The finger drives of a prosthetic hand must be closed off on the palm's side by a shell that takes the push of a gripped 2 kg object, 200 a year. From the centre of the top face of the 56 mm wrist collar, over which the shell turns, with x to the little finger, y to the palm and z to the fingertips, it meets the back shell on the plane y = −4 and rests on a metal chassis with 2.4 mm holes at (x, z) = (0.8, 29), (0.8, 52) and (19.5, 52), whose faces lie at y = −10.5, −17 and −17. The thumb's base turns 80 degrees about a line along z at x = −16, y = 13.5, reaches 13 mm from it towards the little finger and the back, and stands on a 14.5 mm flange from z = 11.4 to 13.4; its lead passes beside that line, a key must reach a screw there at z = 1.6, and the ring finger's nut, 5 mm thick at its end, comes to x = 3.4 at y = −9.5 and z = 54.

A curved shell with a deep corner for the thumb would need a costly mould with side actions. At 200 a year it is printed in PA12 and painted.

The wall is 1.8 mm, and 1.4 mm round the thumb's corner, or 0.95 mm where the screws' bores at x = 0.8 run beside it. That corner is cut back 13.6 mm from its axis, which leaves 0.6 mm beside the moving base. A 15.3 mm hole in the corner's floor clears the flange by 0.4 mm all round. The lead has an 8 mm slot, and a 2.8 mm notch, open to the shell's lower edge at z = 0.3, lets the key in. A round hole there would break 0.1 mm through that edge and leave two feather edges.

Three hollow posts, 6.1 mm across, reach down to the chassis, so the screws clamp the shell on metal and a push on the palm goes straight there. Each has a 4.5 mm bore for the screw's head and a 1.5 mm floor under it.

The post at (0.8, 52) would reach x = 3.85 and meet the ring finger's nut, so its side is notched back to about x = 2.8. But its bore reaches x = 3.05, so the notch opens a window into it, about 2 mm wide and 7.5 mm long, through which the drive would lie open to the palm. A wall between them has no room, since the nut passes less than 0.4 mm from the bore. So once the screw is in, a 6 mm length of 5 mm rubber cord is pushed into that bore as a plug, until all of it lies just under the skin. Squeezed to 4.5 mm across, it grows to about 7.4 mm long and sits between about y = 3.6 and 11, clear of the window, which ends at y = −5.75. A plug with a head would stand proud, as the palm slopes by about 34 degrees there. The plug is pulled out with a small hook to reach the screw.

The model, in FreeCAD:

```python
"""Palm cover."""

import math
import FreeCAD as App
import Part
from FreeCAD import Vector

GAP = 0.3  # beside a sintered face that something passes
BOND = 0.4  # beside the thumb's flange, which turns in its hole
FAR = 400  # longer than any piece
COLLAR_D = 56
COVER_WALL, COVER_SPLIT = 1.8, -4
PALM = [(0.3, -28, 28, -28, 28, 2), (5, -32, 31, -28.5, 29, 2.4), (12, -37, 36, -29, 29, 2.7), (20, -39, 37, -29, 27, 3),
        (32, -41, 38.3, -28.5, 23, 3.4), (45, -42.5, 41.3, -28, 17, 4), (58, -43.5, 44, -27.6, 9, 5.2), (76, -43.5, 44, -27.2, 2, 6)]
PALM_DECK_Z, PALM_DECK_Y = 58, -1
FINGER_PITCH, FINGER_FAN, KNUCKLE_Y, KNUCKLE_RANGE = 20.5, 2.5, -12.5, 85
FINGERS = [("index", 71, 26, "medium"), ("middle", 74, 27, "long"), ("ring", 73, 30, "medium"), ("little", 70, 34, "short")]
THUMB_AXIS = (-16, 13.5)
RECESS_R, RECESS_Z, RECESS_FLOOR = 13.6, 13, 1.4  # the palm's room for the swinging thumb
CRANK = 8 * math.cos(math.radians(42)), 8 * math.sin(math.radians(42))
FUSE_LENGTH = 14
SPINE_Y = (-4.5, -0.35)
SCREW_Y = 3
NUT_D = 7.5
NUT_LENGTH = 12.8
SWING_Z = 5.1
SPINDLE_GROOVE = (5, 1.6, 2.7)
SPINDLE_FLANGE = (14.5, 2)
HOUSING_ARM_Z = (7.2, 11.3)
LEAD_SLOT = (8, 22)
CHASSIS_RIB_H = 6.5
CHASSIS_FRONT = KNUCKLE_Y + SPINE_Y[0]
COVER_SCREWS = [(0.8, 29), (0.8, 52), (19.5, 52)]
COVER_SEATS = [CHASSIS_FRONT + CHASSIS_RIB_H, CHASSIS_FRONT, CHASSIS_FRONT]
BOSS_D = 6.1
BOSS_FLOOR = 1.5
BOSS_BORE = 4.5


def polar(radius, angle, about=(0, 0)):
    return about[0] + radius * math.cos(math.radians(angle)), about[1] + radius * math.sin(math.radians(angle))


def bearing_of(a, b):
    return math.degrees(math.atan2(b[1] - a[1], b[0] - a[0]))


def between(rows, keys, key):
    """The row at key, on a smooth curve through the rows that never overshoots them."""
    rates = [[(v - u) / (t - s) for u, v in zip(a, b)] for a, b, s, t in zip(rows, rows[1:], keys, keys[1:])]
    slopes = [rates[0], *([2 * p * q / (p + q) if p * q > 0 else 0 for p, q in zip(a, b)] for a, b in zip(rates, rates[1:])), rates[-1]]
    k = max([0] + [i for i in range(len(rows) - 1) if keys[i] <= key])
    h = keys[k + 1] - keys[k]
    t = (key - keys[k]) / h
    return [(1 + 2 * t) * (1 - t) ** 2 * a + t * (1 - t) ** 2 * h * p + t * t * (3 - 2 * t) * b + t * t * (t - 1) * h * q
            for a, b, p, q in zip(rows[k], rows[k + 1], slopes[k], slopes[k + 1])]


def rim_point(row, angle):
    z, x0, x1, y0, y1, fullness = row
    c, s = polar(1, angle)
    r = (abs(c) ** fullness + abs(s) ** fullness) ** (-1 / fullness)
    return Vector((x0 + x1 + (x1 - x0) * r * c) / 2, (y0 + y1 + (y1 - y0) * r * s) / 2, z)


def outline(row, count, seam=90):
    points = [rim_point(row, seam + 360 * k / count) for k in range(count)]
    curve = Part.BSplineCurve()
    curve.interpolate(Points=points, PeriodicFlag=True, Parameters=[float(k) for k in range(count + 1)])
    return Part.Wire([curve.toShape()])


def row_at(rows, z, wall=0):
    """The section at height z, a wall's thickness under the surface."""
    keys = [r[0] for r in rows]
    here, above = between(rows, keys, z), between(rows, keys, z + 0.1)
    return (z, *(here[i] + wall * math.hypot(1, (above[i] - here[i]) / 0.1) * (1 if i % 2 else -1) for i in range(1, 5)), here[5])


def skin(rows, wall, span, count=24, steps=16):
    """A smooth solid along z through the rows; with a wall, the room inside it."""
    z0, z1 = span
    sections = [outline(row_at(rows, z0 + (z1 - z0) * k / steps, wall), count) for k in range(steps + 1)]
    return Part.makeLoft(sections, True, False, False, 8)


def slot(a, b, radius, depth):
    """A slot with round ends about a and b, extruded by the vector depth."""
    along = (b - a).normalize() * radius
    side = along.cross(depth).normalize() * radius
    return Part.Face(Part.Wire([
        Part.Arc(a + side, a - along, a - side).toShape(),
        Part.LineSegment(a - side, b - side).toShape(),
        Part.Arc(b - side, b + along, b + side).toShape(),
        Part.LineSegment(b + side, a + side).toShape(),
    ])).extrude(depth)


def cross_rod(point, d, start, end):
    """A cylinder along y, from start to end, at a point (x, z) of a side view."""
    return Part.makeCylinder(d / 2, end - start, Vector(point[0], start, point[1]), Vector(0, 1, 0))


BASES = [App.Placement(Vector((k - 1.5) * FINGER_PITCH, KNUCKLE_Y, finger[1]), App.Rotation(Vector(0, 1, 0), (k - 1.5) * FINGER_FAN))
         for k, finger in enumerate(FINGERS)]


def crank_at(flexion):
    return polar(math.hypot(*CRANK), bearing_of((0, 0), CRANK) - flexion)


def nut_at(flexion):
    y, z = crank_at(flexion)
    return SCREW_Y, z - math.sqrt(FUSE_LENGTH ** 2 - (SCREW_Y - y) ** 2)


KEY_AT = THUMB_AXIS[0], SPINDLE_GROOVE[1]  # x, z


def thumb_recess(grow, floor):
    r = RECESS_R + grow
    x, y = THUMB_AXIS[0] + r, THUMB_AXIS[1] - r
    start, end = Vector(THUMB_AXIS[0], y, floor), Vector(x, THUMB_AXIS[1], floor)
    corner = Part.Arc(start, Vector(*polar(r, -45, THUMB_AXIS), floor), end).toShape()
    sides = Part.makePolygon([end, Vector(x, FAR, floor), Vector(-FAR, FAR, floor), Vector(-FAR, y, floor), start])
    return Part.Face(Part.Wire([corner, *sides.Edges])).extrude(Vector(0, 0, FAR - floor))


def palm_skin(wall=0):
    return skin(PALM, wall, (PALM[0][0] - wall / 4, PALM[-1][0] + wall), count=40)


def palm_shell():
    """Both covers as one hollow body."""
    room = palm_skin(COVER_WALL)
    room = room.cut(thumb_recess(COVER_WALL - 0.4, RECESS_Z - RECESS_FLOOR))
    room = room.cut(Part.makeBox(FAR, FAR, FAR, Vector(-FAR / 2, PALM_DECK_Y, PALM_DECK_Z - COVER_WALL)))
    corners = [(KNUCKLE_Y + 2, PALM[-1][0] + 2), (COVER_SPLIT + 1, PALM_DECK_Z), (FAR, PALM_DECK_Z), (FAR, FAR)]
    top = Part.Face(Part.makePolygon([Vector(-FAR, y, z) for y, z in corners + corners[:1]])).extrude(Vector(2 * FAR, 0, 0))
    return palm_skin().cut(thumb_recess(0, RECESS_Z)).cut(room).cut(top)


bosses = Part.makeCompound([cross_rod(at, BOSS_D, seat, COLLAR_D) for at, seat in zip(COVER_SCREWS, COVER_SEATS)])
bosses = bosses.common(palm_skin(COVER_WALL / 2))
# a notch for the ring finger's nut at the end of its stroke
notch_length = NUT_LENGTH / 2 + 2 * GAP
notch = Part.makeBox(notch_length, NUT_D, NUT_D, Vector(-notch_length, -NUT_D / 2, -NUT_D / 2))
notch_place = BASES[2] * App.Placement(Vector(0, *nut_at(KNUCKLE_RANGE)), App.Rotation())
bosses = bosses.cut(notch.transformed(notch_place.toMatrix()))

cover = palm_shell().common(Part.makeBox(2 * FAR, FAR, 2 * FAR, Vector(-FAR, COVER_SPLIT, -FAR)))
cover = cover.fuse(bosses)
for at, seat in zip(COVER_SCREWS, COVER_SEATS):
    cover = cover.cut(cross_rod(at, 2.4, seat, 0))
    cover = cover.cut(cross_rod(at, BOSS_BORE, seat + BOSS_FLOOR, FAR))  # the notched post's bore is shut with a plug of rubber cord
flange_hole = Part.makeCylinder(SPINDLE_FLANGE[0] / 2 + BOND, RECESS_Z - HOUSING_ARM_Z[1], Vector(*THUMB_AXIS, HOUSING_ARM_Z[1]))
flange_hole.rotate(Vector(*THUMB_AXIS, 0), Vector(0, 0, 1), -90)  # its seam falls in the lead slot
cover = cover.cut(flange_hole)
# A notch, open to the lower edge, for the key of the swing wheel's screw
cover = cover.cut(slot(Vector(KEY_AT[0], THUMB_AXIS[1], KEY_AT[1]), Vector(KEY_AT[0], THUMB_AXIS[1], 0), 1.4,
                       Vector(0, COLLAR_D - THUMB_AXIS[1], 0)))
cover = cover.cut(slot(Vector(*THUMB_AXIS, SWING_Z), Vector(THUMB_AXIS[0], COVER_SPLIT, SWING_Z), LEAD_SLOT[0] / 2,
                       Vector(0, 0, LEAD_SLOT[1] - SWING_Z)))

result = cover
Part.show(result)
```
